Design the shaft of a 200 W servo motor. All positions run rearward from the mounting face.

- Output: 11 h6, from −30 to −3, with a key 4 × 4 × 18 (DIN 6885, seat 2.5 deep).
- Front bearing: bore 12, from 2 to 10. It is pushed on from the front.
- Rotor core with its end rings: bore 14, from 15.5 to 50.5, pushed on from the rear. It must not slip.
- Rear bearing: bore 8, from 60.5 to 67.5. It fixes the shaft lengthwise, both ways.
- Encoder hub: bore 6, from 70.4 to 78.3. It must slide and turn until it is locked.

A belt may pull with 245 N at −15, always from one side, so the bending reverses every turn. Add 98 N along the shaft and 1.91 N m at peak. Speed reaches 5000 rpm. Runout at the output may be 0.02 at most. Yearly need: 50,000.

The diameters fall away on both sides of one 16 mm collar, which stops the front bearing on one face and the rotor's end ring on the other. I turn the shaft from C45 bar and grind its seats between centres, so that they share one axis; that is how I aim for 0.02 mm of runout, to be tested on each shaft.

Bending is worst at the front bearing: 245 N × 21 mm = 5.1 N m. In the 11.6 mm grinding relief beside it that is at most 34 MPa, low for C45 even with a notch.

The rotor seat is knurled, which the model leaves out, and 14.05 mm across, a press fit in the 14 mm bores. Both bearing seats are 0.005 over size.

The rear bearing sits between an 11 mm shoulder and a groove for an 8 mm circlip, with a 1.1 mm collar behind the groove. The last step is 5.99 mm, so the encoder hub slides freely. The keyseat starts 2 mm from the tip and is 0.02 narrower than the key, which is pressed in.

CAD program (CadQuery, mm):

```python
"""Shaft."""

import math
import cadquery as cq

STATOR_AT = 20
REAR_AT = 46
LEAD_IN = 0.3
PILOT_H = 3
FRONT_BEARING, FRONT_BEARING_AT = (12, 28, 8), 2
REAR_BEARING, REAR_BEARING_AT = (8, 22, 7), 60.5
FIT, SEAT_GRIP = 0.01, 0.005
CIRCLIP_GROOVE = (7.6, 0.9)
CIRCLIP_COLLAR = 1.1
REAR_BEARING_END = REAR_BEARING_AT + REAR_BEARING[2]
SHEET_T = 0.5
END_SHEETS = 4
STACK_AT, STACK_END = STATOR_AT - END_SHEETS * SHEET_T, REAR_AT + END_SHEETS * SHEET_T
SHAFT_D, SHAFT_OUT, SHAFT_CHAMFER = 11, 30, 0.5
KEY_W = 4
KEY_L = 18
KEY_SEAT = 2.5
KEY_FROM_TIP = 2
COLLAR_D, CORE_SEAT_D, NECK_D, STUB_D, STUB_END = 16, 14.05, 11, 5.99, 78
RELIEF_W, RELIEF_H, CENTRE_D = 1.1, 0.2, 3.4
BALANCE_T = 2.5
HUB_BORE = 6


def slope(angle):
    return math.tan(math.radians(angle))


def level(z):
    return cq.Workplane("XY", origin=(0, 0, z))


def rims(body, corners):
    """The circular edges at the given (radius, height) corners."""
    return body.edges("%CIRCLE").filter(
        lambda e: any(abs(e.radius() - r) < 1e-3 and abs(e.Center().z - z) < 1e-3 for r, z in corners)
    )


SHAFT_STEPS = [
    (SHAFT_D, -PILOT_H),
    (FRONT_BEARING[0] + SEAT_GRIP, FRONT_BEARING_AT + FRONT_BEARING[2]),
    (COLLAR_D, STACK_AT - BALANCE_T),
    (CORE_SEAT_D, STACK_END + BALANCE_T + 0.5),
    (NECK_D, REAR_BEARING_AT),
    (REAR_BEARING[0] + SEAT_GRIP, REAR_BEARING_END + CIRCLIP_GROOVE[1] + CIRCLIP_COLLAR),
    (STUB_D, STUB_END),
]
KEY_AT = KEY_FROM_TIP + KEY_L / 2 - SHAFT_OUT
RELIEFS = [
    (SHAFT_D, -PILOT_H - RELIEF_W),
    (FRONT_BEARING[0], SHAFT_STEPS[1][1] - RELIEF_W),
    (REAR_BEARING[0], REAR_BEARING_AT),
    (HUB_BORE, SHAFT_STEPS[5][1]),
]


def centre_hole():
    return (
        cq.Workplane("XZ")
        .polyline([(0, 0), (CENTRE_D / 2, 0), (0, CENTRE_D / 2 * slope(60))])
        .close()
        .revolve(360, (0, 0), (0, 1))
    )


def ring(d, z, width):
    """A cutter that turns the shaft down to d over a width from z up."""
    return level(z).circle(COLLAR_D).circle(d / 2).extrude(width)


shaft = cq.Workplane("XY")
start = -SHAFT_OUT
for d, end in SHAFT_STEPS:
    step = level(start).circle(d / 2).extrude(end - start)
    shaft = step if start == -SHAFT_OUT else shaft.union(step)
    start = end

# the larger rim at every shoulder, and the rear tip
diameters = [d for d, _ in SHAFT_STEPS] + [0]
shoulders = [(max(diameters[i], diameters[i + 1]) / 2, end) for i, (_, end) in enumerate(SHAFT_STEPS)]
shaft = rims(shaft, shoulders).chamfer(LEAD_IN)
shaft = rims(shaft, [(SHAFT_D / 2, -SHAFT_OUT)]).chamfer(SHAFT_CHAMFER)

for d, z in RELIEFS:
    shaft = shaft.cut(ring(d - 2 * RELIEF_H, z, RELIEF_W))
shaft = shaft.cut(ring(CIRCLIP_GROOVE[0], REAR_BEARING_END, CIRCLIP_GROOVE[1]))

keyway = (
    cq.Workplane("YZ", origin=(SHAFT_D / 2 - KEY_SEAT, 0, 0))
    .center(0, KEY_AT)
    .slot2D(KEY_L, KEY_W - 2 * FIT, 90)
    .extrude(KEY_W)
)
shaft = shaft.cut(keyway)

shaft = shaft.cut(centre_hole().translate((0, 0, -SHAFT_OUT)))
shaft = shaft.cut(centre_hole().rotate((0, 0, 0), (1, 0, 0), 180).translate((0, 0, STUB_END)))

result = shaft
```
